A silicone disc, 37 mm across and 5 mm thick with a 9.7 mm centre hole, lies on the flat floor of a valve plug. Please design the piece that holds it there under an M6 × 12 button-head screw, whose head is 10.5 mm across. The plug's thread is 9.5 mm deep.

Heights are from the plug's floor. The valve seat is a 28 mm opening with a rounded lip, 12.1 mm up when the valve is open and 4.2 mm when shut, so your piece enters the opening. Water flows between the two, and needs at least 500 mm².

If the disc sticks to the seat, the plug pulls on it with about 250 N. The screw must stay tight although rubber creeps. Drinking water up to 80 °C, 10,000 a year.

A screw that clamped the rubber itself would loosen as the rubber creeps. So the retainer has a spigot that stands on the plug's floor: the screw clamps metal to metal, and a flange nips the disc.

The spigot is 4.2 mm long under a 5 mm disc, which sets the nip at 0.8 mm whatever the screw's torque. It is 10 mm across, a light stretch fit in the disc's hole, and bored 6.4 mm for the screw.

The flange is 18 mm across and 1.6 mm thick. It covers a ring of rubber 4 mm wide against the pull, and stays 5 mm clear of the seat's opening all round. With the valve open, about 600 mm² remains between its rim and the lip.

The screw reaches 6.2 mm into the plug. The piece is turned from 304 bar, drilled and parted off, which holds the spigot's length closely.

The part in OpenSCAD (millimetres):

```openscad
// Seal retainer.

$fn = 96;

retainer_d = 18;
retainer_t = 1.6;
retainer_bore = 6.4;
spigot_d = 10;
spigot_l = 4.2;

eps = 0.01;

// its spigot stands on the plug, so that the screw clamps metal and the flange nips the disc
module retainer() {
    difference() {
        union() {
            cylinder(d = spigot_d, h = spigot_l + eps);
            translate([0, 0, spigot_l])
                cylinder(d = retainer_d, h = retainer_t);
        }
        translate([0, 0, -eps])
            cylinder(d = retainer_bore, h = spigot_l + retainer_t + 2 * eps);
    }
}

retainer();
```
